The wire feeder on a robot's elbow carries the welding current and must be insulated from the arm. Design the piece between them; 200 a year. The datum is the middle of the four feeder screws. The elbow has two raised pads, centred at x = ±60 mm, each about 28 mm long in x and 70 mm wide in y. M6 screws at (±60, ±26) pull the feeder's flat steel tray down with about 5 kN each; bushes in the tray insulate them from it. A cable gland 15 mm across stands up from the elbow at (-10, -30) and reaches 8.5 mm above the pads; the tray has a 22 mm hole over it. The feeder weighs 15 kg. Expect metal dust, 0 to 40 °C, and damp shop air.

One flat plate across both pads is enough, and it is easier to place than two small ones. Acetal insulates, takes up hardly any water and stands the clamping: 4 × 5,000 N over two pads of 28 x 70 mm is about 5 MPa.

It is laser-cut from 6 mm sheet, which puts 6 mm between tray and pads. The plate is 152 x 88 mm, so it overhangs the pads by barely 2 mm at the ends and at least 4 mm at the sides, and dust has further to bridge.

I shift it 5 mm toward the gland, so that the gland's hole keeps 8 mm of plate outside it. That hole is 22 mm, 3.5 mm clear all round, because the gland stands taller than the plate. The screw holes are 6.6 mm. Corners are rounded to 8 mm.

The model, in FreeCAD:

```python
"""Feeder insulator. The middle of the four feeder screws is at x = 6, y = 0; z = 0 is the underside, which lies on the pads."""

import FreeCAD as App
import Part
from FreeCAD import Vector

CLEAR = {3: 3.4, 4: 4.5, 5: 5.5, 6: 6.6, 8: 9, 10: 11, 12: 13.5}


def corners(a, b, x=0, y=0):
    return [(x + i * a / 2, y + j * b / 2) for i, j in ((1, 1), (-1, 1), (-1, -1), (1, -1))]


def through(t, spots, d):
    return [Part.makeCylinder(d / 2, t + 2, Vector(x, y, -1)) for x, y in spots]


FEEDER_PADS, PAD_HALF, FEEDER_LEAD = (-70, 50), 35, (-20, -30)
FEEDER_X, INSULATOR_T = -16, 6
MIDDLE_X = sum(FEEDER_PADS) / 2 - FEEDER_X
TRAY_SPOTS = corners(FEEDER_PADS[1] - FEEDER_PADS[0], 2 * PAD_HALF - 18, MIDDLE_X)
LEAD_SPOT = (FEEDER_LEAD[0] - FEEDER_X, FEEDER_LEAD[1])
LEAD_HOLE = 22

length, width = 152, 2 * PAD_HALF + 18
plate = Part.makeBox(length, width, INSULATOR_T, Vector(MIDDLE_X - length / 2, -5 - width / 2, 0))
upright = [e for e in plate.Edges if abs(e.CenterOfMass.z - INSULATOR_T / 2) < 0.001]
plate = plate.makeFillet(8, upright)

result = plate.cut(through(INSULATOR_T, TRAY_SPOTS, CLEAR[6]) + through(INSULATOR_T, [LEAD_SPOT], LEAD_HOLE))
Part.show(result)
```
